- Joins an outer and an inner arm of a scissor lift at their crossing. It must stay fast in the inner arm while the outer arm swings on it through 80 degrees.
- Datum: the outer arm's middle plane. The outer arm has a bronze bush of 60 mm bore, from 32 mm outboard to 36 mm inboard. Pressing closes it by 0.05 mm.
- The inner arm's boss has a 55 mm bore, from 38.5 to 136 mm inboard, with a 0.5 mm chamfer at its mouth. A 2 mm shim lies between boss and bush.
- The outer arm must not slide off outboard. Its boss ends 34 mm out.
- Load: 73 kN across the pin, in the datum plane, for 50,000 lifts.
- Greased from outside the lift; dusty air. 60 a year.

The pin is a cantilever: held in the inner arm and loaded 38.5 mm from it. That gives 73 kN x 38.5 mm = 2.81 kNm. Over the 55 mm seat's 16,300 mm³ it is 172 MPa, so I use 42CrMo4. The corner at the shoulder sees more; it is the place to inspect. But it hides in the boss, and can be seen only with the pin drawn out. Left sharp, with only the 0.1 mm or so that a tool's nose leaves, it would have a notch factor of about 4.7 and see 172 x 4.7 = 808 MPa, beyond the steel's yield. So it has a 0.4 mm radius, which clears the boss's 0.5 mm chamfer. With a notch factor of about 3 it sees 172 x 3 = 516 MPa, below the 650 MPa yield of quenched and tempered 42CrMo4 at this size. Each lift swings it by ±258 MPa about a mean of 258 MPa. With 900 MPa tensile strength that equals ±258 / (1 - 258/900) = ±362 MPa about zero, and the machined steel bears about ±430 MPa for 50,000 lifts.

The journal is 59.9 mm across and 75 mm long, induction hardened and ground. It keeps 0.05 mm of play in the pressed bush, at 73,000 / (60 x 66) = 18 MPa.

An 80 mm head, turned in one with the pin, keeps the outer arm on. The 54.97 mm seat ends 1 mm short of the inner boss's far end. Two M10 threads in its end let a plate draw the shoulder tight, so the pin can't turn.

Grease enters through the head and leaves by a 4 mm hole into a groove at the journal's middle.

The part in OpenSCAD (millimetres):

```openscad
// Centre pin. Z points outboard from the head's underside, which lies 36.5 mm outboard of the outer arm's middle plane. Clamped in the inner arm; the outer arm turns on it with its bush in the arm's own plane, at 18 MPa.

$fn = 96;
eps = 0.01;

SIDES = [-1, 1];  // for the two threads in the pin's end

SILL_H = 80;
SILL_Y = 525;  // chassis beams beside the lift; the arms' places follow from them
SILL_OUT = SILL_Y + SILL_H / 2;
TRACK_H = 50;
ARM_H = 60;
FINGER_GAP = 25;
ARM_GAP = 30;
CHEEK_T = 12;
OUTER_Y = SILL_OUT - TRACK_H - FINGER_GAP - ARM_H / 2;
INNER_Y = OUTER_Y - ARM_H - CHEEK_T - ARM_GAP;
CENTRE_PIN_D = 60;
RUNNING = 0.1;
BOSS_L = 68;
BUSH_FLANGE_T = 2;
END_PLAY = 0.5;
SHIM_T = 2;  // DIN 988 shims, 0 to 4 as fitted, take up the scatter between two welded frames
EYE_W = BOSS_L + 2 * BUSH_FLANGE_T;  // a boss with a bush flange at each end
FORK = EYE_W + 2 * (END_PLAY + SHIM_T);  // that boss with play and a shim at each end; this pin's bush has only one flange, so its journal is shorter by the other
INNER_BOSS_OUT = OUTER_Y - INNER_Y - FORK / 2;
HEAD_D = 80;
HEAD_T = 10;
SPIGOT_D = 55;  // the centre pin's seat in the inner arm; an end plate draws its shoulder tight
SPIGOT_FIT = 0.03;
SPIGOT_DRAW = 1;
SHOULDER_FILLET = 0.4;  // in the loaded corner between seat and shoulder; it clears the 0.5 chamfer at the mouth of the inner arm's boss
END_BOLT_R = 14;
GREASE_GROOVE = [5, 1];  // width, depth
GREASE_D = 9;
GREASE_OUTLET = 4;
NIPPLE_D = 10;  // DIN 71412 nipples M10 x 1
NIPPLE_THREAD = 10;

CENTRE_PIN_R = (CENTRE_PIN_D - RUNNING) / 2;
HEAD_R = HEAD_D / 2;
SEAT_PIN_R = (SPIGOT_D - SPIGOT_FIT) / 2;
CENTRE_JOURNAL_L = FORK - BUSH_FLANGE_T;
CENTRE_PIN_L = CENTRE_JOURNAL_L + INNER_BOSS_OUT + BOSS_L / 2 - SPIGOT_DRAW;

// Radius and height of each corner
CENTRE_PIN = [
    [HEAD_R - 1, HEAD_T],
    [HEAD_R, HEAD_T - 1],
    [HEAD_R, 0],
    [CENTRE_PIN_R, 0],
    [CENTRE_PIN_R, 0.5 - CENTRE_JOURNAL_L],
    [CENTRE_PIN_R - 0.5, -CENTRE_JOURNAL_L],
    for (a = [90 : 11.25 : 180])
        [SEAT_PIN_R + SHOULDER_FILLET * (1 + cos(a)),
         -CENTRE_JOURNAL_L - SHOULDER_FILLET * (1 - sin(a))],
    [SEAT_PIN_R, 2 - CENTRE_PIN_L],
    [SEAT_PIN_R - 2, -CENTRE_PIN_L]
];
CENTRE_GREASE_Z = -CENTRE_JOURNAL_L / 2;
END_TAP_DEPTH = 23;
END_TAP_DRILL = 27;

// A hole down from the origin, open at the top.
module drill(d, depth) {
    translate([0, 0, -depth])
        cylinder(d = d, h = depth + eps);
}

// From the nipple in the end face to the running surface at z.
module grease_way(face, z, r) {
    translate([0, 0, face]) {
        drill(NIPPLE_D, NIPPLE_THREAD);
        drill(GREASE_D, face - z + 3);
    }
    translate([0, r, z])
        rotate([-90, 0, 0])
            drill(GREASE_OUTLET, r);
}

module grease_groove(width, depth) {
    rotate_extrude()
        translate([CENTRE_PIN_D / 2 - depth, CENTRE_GREASE_Z - width / 2])
            square([depth + 1, width]);
}

difference() {
    rotate_extrude()
        polygon([[0, HEAD_T], each CENTRE_PIN, [0, -CENTRE_PIN_L]]);

    grease_groove(GREASE_GROOVE[0], GREASE_GROOVE[1]);
    grease_way(HEAD_T, CENTRE_GREASE_Z, CENTRE_PIN_D / 2);

    for (s = SIDES)
        translate([s * END_BOLT_R, 0, -CENTRE_PIN_L])
            rotate([180, 0, 0]) {
                drill(10, END_TAP_DEPTH);
                drill(8.5, END_TAP_DRILL);
            }
}
```
